This plate closes a robot's frame and carries its head. Origin: body axis, at the plate's top; y backward, mm.

- Posts, 20 mm square: inner faces at x ±136, y 34; rear faces at y -125, x ±75. M5 threads 14.3 below the top.
- Rear shell: M4 screws from each side at x ±187.5, y 10, 12 below.
- Door beneath: M6 pivot on the axis; outer radius 180, upper edge 10 below. Its 6 mm bolt passes at (63.6, 130.3), with lock screws M3 at (56.4, 133.8) and (70.8, 126.8).
- Head cover, M4 from above: (±120, -45), (±118, 50).
- Screen, M4: (±38, 76).
- Cameras, M3: (±32, -149), and three on 20 mm radius round (0, -118).
- Circuit board, M3: (±70, -17), (±70, -61).
- Cable grommets, 22 mm: (134, 72), (±134, -62).
- Push from a guest: 50 N sideways.
- 1,500 a year.

Nearly everything here is a hole in one plane, with a few faces square to it. That suits a laser-cut steel disc with bent tabs, and 2.28 mm sheet is thick enough to hold pressed-in nuts.

The disc has 168 mm radius. Four tabs, 20 mm wide, bend down against the posts, with 5.5 mm holes 14.3 mm below the top. The disc is notched round them, which gives the bends relief.

The shell's screws lie outside the door's 180 mm sweep. Two ears therefore cross above the door's edge and turn down at x ±187.5. Sheet and edge are about 8 mm apart there, and the tabs pass outside the moving panel. They hold M4 nuts, because the screws come from outside.

Pivot, head cover and board also get pressed-in nuts or standoffs, so that each is screwed on from one side. The other units have threads of their own, so they need only clearance holes. Zinc plating covers the sheet.

CAD program (CadQuery, mm):

```python
"""Head deck. Closes the frame and carries the head; z = 0 is its top."""

import math
import cadquery as cq

SHEET = 2.28
CLEAR = {3: 3.4, 4: 4.5, 5: 5.5, 6: 6.6}
CLINCH_HOLE = {3: 4.2, 4: 5.4, 6: 8.7}
GROMMET_HOLE = 22
SHELL_SCREW_Y, SHELL_SEATS = 10, ((208.5, 296), (187.5, 888))  # x and z of the rear shell's seats
DOME_Y = -118
DOOR_BOARD_Y = -39
POST = 20
SIDE_POST = (146, 34)
FRONT_POST = (75, -135)
TAB_H = 22
TAB_HOLE = 12
BAY_R = 168
HEAD_Z = 900
ARM_OFFSET = -26
LOCK_R = 145
BOLT_D = 6
LOOM, DOOR_LOOMS = (134, 72), (134, -62)


def polar(r, angle):
    return r * math.cos(math.radians(angle)), r * math.sin(math.radians(angle))


def both(x, y):
    return [(-x, y), (x, y)]


def four(x, y, y0=0):
    return both(x, y0 - y) + both(x, y0 + y)


POSTS = both(*SIDE_POST) + both(*FRONT_POST)
DOOR_BOARD_HOLES = four(70, 22)
HEAD_TUBES, CAMERA_HOLES = both(120, -45) + both(118, 50), [polar(20, a) for a in (90, 210, 330)]
DEPTH_HOLES = both(32, -149)
SCREEN_FEET = both(38, 76)
LOCK_AT = polar(LOCK_R, 90 + ARM_OFFSET)
LOCK_SCREWS = [(LOCK_AT[0] + x, LOCK_AT[1] + y) for x, y in (polar(-8, ARM_OFFSET), polar(8, ARM_OFFSET))]


def put(body, place):
    """Turns a body about z and moves it to a place (x, y, angle)."""
    x, y, angle = place
    return body.rotate((0, 0, 0), (0, 0, 1), angle).translate((x, y, 0))


def tab(place, width, t, high, d, at):
    """A tab whose outer face is the x = 0 of place, bent down from a plate whose top is z = 0, with a hole d at that depth."""
    lug = (
        cq.Workplane("XZ")
        .moveTo(-4 * t, 0)
        .lineTo(-2 * t, 0)
        .tangentArcPoint((0, -2 * t), relative=False)
        .lineTo(0, -high)
        .lineTo(-t, -high)
        .lineTo(-t, -2 * t)
        .tangentArcPoint((-2 * t, -t), relative=False)
        .lineTo(-4 * t, -t)
        .close()
        .extrude(width / 2, both=True)
    )
    bore = cq.Workplane("YZ", origin=(0, 0, -at)).circle(d / 2).extrude(1.5 * t, both=True)
    return put(lug.cut(bore), place)


def tab_notch(place, width, t):
    """The room for such a tab and its bend reliefs, to be cut from the plate."""
    room = cq.Workplane("XY").box(60, width + 2.5 * t, 4 * t).edges("|Z").fillet(0.6 * t)
    return put(room.translate((30 - 3 * t, 0, 0)), place)


ear_x, screw_z = SHELL_SEATS[1][0], HEAD_Z - SHELL_SEATS[1][1]

# x, y and the direction each tab faces
POST_FACES = [(x - math.copysign(POST / 2, x), y, 180 * (x < 0)) for x, y in POSTS[:2]] + [(x, y + POST / 2, -90) for x, y in POSTS[2:]]
SEAM_FACES = [(way * ear_x, SHELL_SCREW_Y, 180 * (way < 0)) for way in (-1, 1)]

deck = cq.Workplane("XY").circle(BAY_R).extrude(-SHEET)
deck = deck.cut(cq.Workplane("XY").box(130, 20, 4 * SHEET).translate((0, -BAY_R, 0)))
for face in POST_FACES:
    deck = deck.cut(tab_notch(face, POST, SHEET))
deck = deck.union(cq.Workplane("XY").center(0, SHELL_SCREW_Y).rect(2 * ear_x - 16, 16).extrude(-SHEET))

deck = (
    deck.pushPoints([(0, 0)]).hole(CLINCH_HOLE[6])
    .pushPoints([LOOM, *both(*DOOR_LOOMS)]).hole(GROMMET_HOLE)
    .pushPoints(HEAD_TUBES).hole(CLINCH_HOLE[4])
    .pushPoints(SCREEN_FEET).hole(CLEAR[4])
    .pushPoints([LOCK_AT]).hole(BOLT_D + 0.5)
    .pushPoints(LOCK_SCREWS + DEPTH_HOLES + [(x, DOME_Y + y) for x, y in CAMERA_HOLES]).hole(CLEAR[3])
    .pushPoints([(x, DOOR_BOARD_Y + y) for x, y in DOOR_BOARD_HOLES]).hole(CLINCH_HOLE[3])
)

for face in POST_FACES:
    deck = deck.union(tab(face, POST, SHEET, TAB_H + SHEET, CLEAR[5], TAB_HOLE + SHEET))
for face in SEAM_FACES:
    deck = deck.union(tab(face, 16, SHEET, screw_z + 7, CLINCH_HOLE[4], screw_z))

result = deck
```
